When a robotic mower's nose is lifted, its castor drops 10 mm, and this part passes that movement on to a magnetic switch inside the sealed tub. With heights above the lawn: the castor's turning stem has a neck 10 mm across from 85 to 89 mm, between the fork below and a collar of 14 mm above. The stem is pushed from above through this part into the fork. The magnet, 10 mm across and 5 mm high, must stand upright 30.5 mm behind the stem's axis with its base at 120 mm, and must not turn with the castor. There the tub offers a downward-opening hole, 14.1 mm across at 134 mm height and 14.9 mm at 97 mm. Wet grass and mud; 20,000 a year.

The arm must fall with the stem but not turn with it. Its eye, 10.25 mm in bore and 3.8 mm thick, rides loosely on the neck, held between fork and collar. Because the stem comes in from above, the eye can be a closed ring.

A post rises 41 mm from the arm's other end into the tub's hole. At the top it is 13.4 mm across, nearly 0.9 mm less than the hole there, so a film of mud doesn't jam it. After the full 10 mm of drop, about 19 mm of it is still inside, which keeps the arm from swinging round. The magnet sits in a pocket at the top, with 1 mm over it for potting that keeps water off.

I mould it in PA6-GF30, stiff enough for a 10 mm wide arm. The post is cored from below to even its wall, and a small rib stiffens the arm. Everything draws up or down, so two plates make it.

The part in CadQuery (millimetres):

```python
"""Lift arm. It rides on the stem's neck without turning, and holds its magnet, potted in a pocket, to the tub's front wall until the castor drops."""

import math
import cadquery as cq

DRAFT = 1
CASTOR_X = -343
SOCKET_Z = 92
COLLAR = (14, 2)
NECK = (10, 4)
NECK_Z = SOCKET_Z - 1 - COLLAR[1] - NECK[1]
LIFT_MAGNET, LIFT_MAGNET_SIZE, LIFT_POST_D, LIFT_POST_Z = (-312.5, 0, 120), (10, 5), 13.4, 126  # north down


def peg(x, y, z0, z1, d, draft=DRAFT):
    """A round boss or core pin, d across at z0, that narrows by its draft toward z1."""
    base, axis, length = cq.Vector(x, y, z0), cq.Vector(0, 0, z1 - z0), abs(z1 - z0)
    if not draft:
        return cq.Solid.makeCylinder(d / 2, length, base, axis)
    return cq.Solid.makeCone(d / 2, d / 2 - length * math.tan(math.radians(draft)), length, base, axis)


def rib(x0, x1, y0, y1, z0, z1, draft=0.6):
    """A rib or pad with its root at z0, drafted toward z1."""
    lean = abs(z1 - z0) * math.tan(math.radians(draft))
    length, width = abs(x1 - x0), abs(y1 - y0)
    return (
        cq.Workplane("XY", origin=((x0 + x1) / 2, (y0 + y1) / 2, z0))
        .rect(length, width)
        .workplane(offset=z1 - z0)
        .rect(length - 2 * lean, width - 2 * lean)
        .loft(ruled=True)
    )


(z0, z1), x = (NECK_Z + 0.1, NECK_Z + NECK[1] - 0.1), LIFT_MAGNET[0] - CASTOR_X
arm = (
    cq.Workplane(obj=peg(0, 0, z0, z1, NECK[0] + 7))
    .union(rib(0, x, -5, 5, z0, z1 - 0.2, DRAFT))
    .union(peg(x, 0, LIFT_POST_Z, z0, LIFT_POST_D, -0.6))
    .union(rib(COLLAR[0] / 2 + 4, x - 5.5, -1, 1, z1 - 1, z1 + 3))
    .cut(peg(0, 0, z0, z1, NECK[0] + 0.25, 0))
    .cut(peg(x, 0, z0, LIFT_MAGNET[2] - 2, LIFT_POST_D - 4, 0.6))
    .cut(peg(x, 0, LIFT_MAGNET[2], LIFT_POST_Z, LIFT_MAGNET_SIZE[0] + 0.2, 0))
)

result = arm
```
